In a hand-operated vacuum valve, a turning steel pin pushes down three stacked, domed diaphragms of 0.1 mm spring steel. We need the piece between pin and diaphragms. Heights are from the top of the diaphragms' clamped rim.

- The diaphragms are free inside 18.2 mm. Their centre stands at 0.35 mm when open and goes to 0.15 mm below the rim when shut. They must not be scored or sharply bent.
- The pin's flat end, 4 mm across, bears at 3.35 mm when open and turns by 90 degrees.
- The piece slides in a 15.7 mm bore. The bore's floor, at 3.55 mm, has a 14 mm opening. It must catch the piece if the pin is backed off, against a return spring of 95 N.

The load when shut is 267 N: 160 N on the valve's seat and 107 N from the return spring. The space is greased, at air pressure and 0 to 65 °C. The valve must last 3,000 operations. Make 300 a year.

Steel turning on 0.1 mm sheet could score it, so this piece is polyimide, turned from rod. Under the 4 mm pin it carries 267 / 12.6 = 21 MPa, where a soft plastic such as PTFE would creep away.

The underside is a crown of 80 mm radius, and the dome rolls onto it as it goes down. The crown's edge lies 0.35 mm higher than its middle. With the valve shut, it is therefore still 0.2 mm above the clamped rim. A flat underside would push its edge 0.15 mm below the rim, only 1.65 mm from where the sheets are held, and bend them sharply there.

The back is flat for the pin. A height of 3 mm puts it at 3.35 mm when open, which leaves 0.2 mm to the bore's floor.

The diameter is 15.5 mm. That gives 0.1 mm of play a side in the bore, and it is wide enough for the floor to catch the button round the 14 mm opening.

The part in build123d (millimetres):

```python
"""Button. Z = 0 is the middle of the crown, 0.35 mm above the clamped rim when the valve is open."""

from math import sqrt
from build123d import *

EDGE = 0.3  # broken edges
BUTTON_D, BUTTON_H, BUTTON_R = 15.5, 3, 80


def rims(builder, *circles):
    """The round edges at each (diameter, height)."""
    return [e for e in builder.edges().filter_by(GeomType.CIRCLE) for d, z in circles
            if abs(e.radius - d / 2) < 0.001 and (e.arc_center - Vector(0, 0, z)).length < 0.001]


def sag(radius, d):
    """The height of a crown of that radius over that diameter."""
    return radius - sqrt(radius**2 - d**2 / 4)


r, rise = BUTTON_D / 2, sag(BUTTON_R, BUTTON_D - 2 * EDGE)
with BuildPart() as button:
    with BuildSketch(Plane.XZ):
        with BuildLine():
            RadiusArc((r - EDGE, rise), (0, 0), BUTTON_R)  # the dome rolls onto this crown
            Polyline((r - EDGE, rise), (r, rise + EDGE), (r, BUTTON_H), (0, BUTTON_H), (0, 0))
        make_face()
    revolve(axis=Axis.Z)
    chamfer(rims(button, (BUTTON_D, BUTTON_H)), EDGE)

result = button.part
```
